Background: this piece joins a robot's arm tube to its shoulder housing and encloses three spur gears. Datum: z along the arm from the shoulder axis, y up and x across from the motor's axis, in mm.

- Shoulder housing: face at z 61, 58 wide, y −86 to 59. M5 threads at (±17, 44) and (±20, −79). Reamed holes for a 5 dowel at y 44 and an 8 idler pin at y −31.25.
- Gears: 33.75 across at y 0, −31.25 and −62.5, z 62 to 76. The idler's hub ends at z 76.8.
- Gearmotor: 36 across, face at z 88, pilot 22, four M3 on a 28 circle. It lies inside the tube.
- Tube: 44.45 square, wall 2.
- Gas-spring bar: 15.9 across, along x at y 77, z 73. 800 N.
- Bending: 125 N m.
- Outdoors, greased inside. 60 a year.

Gear centres, motor seat and tube must all line up, so one block of 6061-T6 is milled to hold them. At 60 a year a casting die would not pay.

The body is 31 mm thick. A pocket from the housing side takes the gears and leaves 5 mm side walls and an 8 mm floor. The motor's bore thins this floor to 4 mm, and the motor is screwed against that. A boss on the full 8 mm carries the idler's pin. Pin and dowel both enter the housing and fix the gear centres. Bending puts about 0.5 kN on each upper M5 screw.

A 40.25 mm square spigot, 46 long, fills the tube and is bored 36.5 for the motor. That leaves only 1.9 mm in the middle of each side. The tube's M4 threads therefore sit 14.5 mm off centre, where the corners give about 9 mm of metal.

A 28 mm wide neck rises to hold the spring bar, which a set screw secures.

The model, in FreeCAD:

```python
"""Gear case."""

import math
import FreeCAD as App
import Part
from FreeCAD import Vector

CLEAR = {2.5: 2.9, 3: 3.4, 4: 4.5, 5: 5.5, 6: 6.6, 8: 9.0}
CAP_HEAD = {2.5: 4.5, 3: 5.5, 4: 7.0, 5: 8.5, 6: 10.0}
DOWEL_FIT = 0.02  # and a dowel's hole this much under the dowel
LEAD_IN = 0.4
X, Y, Z = Vector(1, 0, 0), Vector(0, 1, 0), Vector(0, 0, 1)


def polar(radius, degrees):
    return radius * math.cos(math.radians(degrees)), radius * math.sin(math.radians(degrees))


def ring(circle, count, first=0):
    return [polar(circle / 2, first + 360 * k / count) for k in range(count)]


def mirrored(points):
    """A right half of an outline, closed by its mirror image."""
    return [*points, *[(-p[0], *p[1:]) for p in reversed(points) if p[0]]]


BIG_WORM = (2, 25, 18)
SHOULDER_TEETH = 50
SHOULDER_A = (BIG_WORM[0] * SHOULDER_TEETH + BIG_WORM[1]) / 2
ARM_MOTOR_D, ARM_MOTOR_PILOT, ARM_MOTOR_BOLTS = 36, 22, ring(28, 4, 45)
ROOT_HALF = 29
ROOT_END = 61
ROOT_LOW = -86
GEAR_CASE_END, GEAR_CASE_BOLTS, GEAR_CASE_DOWEL, SHOULDER_MOTOR_FACE = 92, [(44, -17), (44, 17), (-79, -20), (-79, 20)], 44, 88
GEAR_FLOOR, SPIGOT_END = SHOULDER_MOTOR_FACE - 4, GEAR_CASE_END + 46
SPUR_MODULE = 1.25
SPUR_TEETH = 25
SPUR_A, IDLER_HUB, IDLER_PIN = SPUR_MODULE * SPUR_TEETH, (61.2, 76.8), (8, 55, 87)
CROSS_BAR = (73, 77)
LOWER_TUBE = (44.45, 2, 3)
ROOT_TUBE_SCREWS = (104, 128)
ROOT_TUBE_OFF = 14.5


def outline(points, z):
    """A face at height z through (x, y, corner radius), counterclockwise."""
    corners = [Vector(x, y, z) for x, y, r in points]
    arcs = []
    for k, corner in enumerate(corners):
        radius = points[k][2]
        back = (corners[k - 1] - corner).normalize()
        ahead = (corners[(k + 1) % len(corners)] - corner).normalize()
        half_angle = back.getAngle(ahead) / 2
        run = radius / math.tan(half_angle)
        middle = corner + (back + ahead).normalize() * (radius / math.sin(half_angle) - radius)
        arcs.append((corner + back * run, middle, corner + ahead * run))
    edges = []
    for k, arc in enumerate(arcs):
        edges.append(Part.Arc(*arc).toShape())
        edges.append(Part.LineSegment(arc[2], arcs[(k + 1) % len(arcs)][0]).toShape())
    return Part.Face(Part.Wire(edges))


def slab(points, z0, z1):
    return outline(points, z0).extrude(Vector(0, 0, z1 - z0))


def block(x0, x1, y0, y1, z0, z1, radius):
    return slab([(x, y, radius) for x, y in ((x0, y0), (x1, y0), (x1, y1), (x0, y1))], z0, z1)


def disc(d, z0, z1, at=(0, 0)):
    return Part.makeCylinder(d / 2, z1 - z0, Vector(*at, z0))


def sink(part, profile, into, mouths):
    """Cuts a round hole of (diameter, depth) steps from each mouth, in the direction into."""
    for mouth in mouths:
        for (d0, u0), (d1, u1) in zip(profile, profile[1:]):
            at = Vector(*mouth) + into * u0
            if d0 == d1:
                part = part.cut(Part.makeCylinder(d0 / 2, u1 - u0, at, into))
            elif u0 != u1:
                part = part.cut(Part.makeCone(d0 / 2, d1 / 2, u1 - u0, at, into))
    return part


def holes(part, d, depth, into, mouths):
    return sink(part, [(d, 0), (d, depth)], into, mouths)


def reamed(part, d, depth, into, mouths):
    """A blind seat for a pin with its lead-in, drilled deeper than the reamer goes."""
    drill = round(d - 0.2, 1)
    profile = [(d + 2 * LEAD_IN, 0), (d, LEAD_IN), (d, depth), (drill, depth), (drill, depth + 1.5)]
    return sink(part, profile, into, mouths)


def counterbored(part, m, depth, sunk, into, mouths):
    d = math.ceil(CAP_HEAD[m] * 2 + 0.9) / 2
    return sink(part, [(d, 0), (d, sunk), (CLEAR[m], sunk), (CLEAR[m], depth)], into, mouths)


def countersunk(part, m, depth, into, mouths):
    return sink(part, [(2.24 * m, 0), (CLEAR[m], (2.24 * m - CLEAR[m]) / 2), (CLEAR[m], depth)], into, mouths)


ROOT_TUBE_HOLES = [(s * ROOT_TUBE_OFF, u) for s in (-1, 1) for u in ROOT_TUBE_SCREWS]


def make_gear_case():
    """z along the arm, y above it. Joins the lower tube to the shoulder housing and carries the gearmotor and the cross bar."""
    half, ear, top = LOWER_TUBE[0] / 2 - LOWER_TUBE[1] - 0.1, 14, CROSS_BAR[1] + 13
    part = slab(mirrored([(ROOT_HALF, ROOT_LOW, 4), (ROOT_HALF, 54, 6), (ear, 54, 8.5), (ear, top, 4)]), ROOT_END, GEAR_CASE_END)
    part = part.fuse(block(-half, half, -half, half, GEAR_CASE_END, SPIGOT_END, 3)).removeSplitter()
    part = part.cut(block(-24, 24, -66, 33, ROOT_END, GEAR_FLOOR, 8.5))
    part = part.cut(disc(35, ROOT_END, GEAR_FLOOR, (0, -SHOULDER_A)))
    part = part.fuse(disc(15.5, IDLER_HUB[1] + 0.2, GEAR_FLOOR, (0, -SPUR_A))).removeSplitter()
    part = reamed(part, 5 - DOWEL_FIT, 8, Z, [(0, GEAR_CASE_DOWEL, ROOT_END)])
    part = reamed(part, IDLER_PIN[0] - DOWEL_FIT, IDLER_PIN[2] - IDLER_HUB[1] + 0.8, Z, [(0, -SPUR_A, IDLER_HUB[1] + 0.2)])
    part = holes(part, ARM_MOTOR_D + 0.5, SPIGOT_END - SHOULDER_MOTOR_FACE, -Z, [(0, 0, SPIGOT_END)])
    part = holes(part, ARM_MOTOR_PILOT, 4, -Z, [(0, 0, SHOULDER_MOTOR_FACE)])
    part = countersunk(part, 3, 4, Z, [(x, y, GEAR_FLOOR) for x, y in ARM_MOTOR_BOLTS])
    part = counterbored(part, 5, GEAR_CASE_END - ROOT_END, 10, -Z, [(z, y, GEAR_CASE_END) for y, z in GEAR_CASE_BOLTS])
    part = holes(part, 16, 2 * ear, -X, [(ear, CROSS_BAR[1], CROSS_BAR[0])])
    part = holes(part, 5, 6, -Y, [(0, top, CROSS_BAR[0])])
    part = holes(part, 4, 2 * half, -Y, [(x, half, z) for x, z in ROOT_TUBE_HOLES])
    return part.removeSplitter()


result = make_gear_case()
Part.show(result)
```
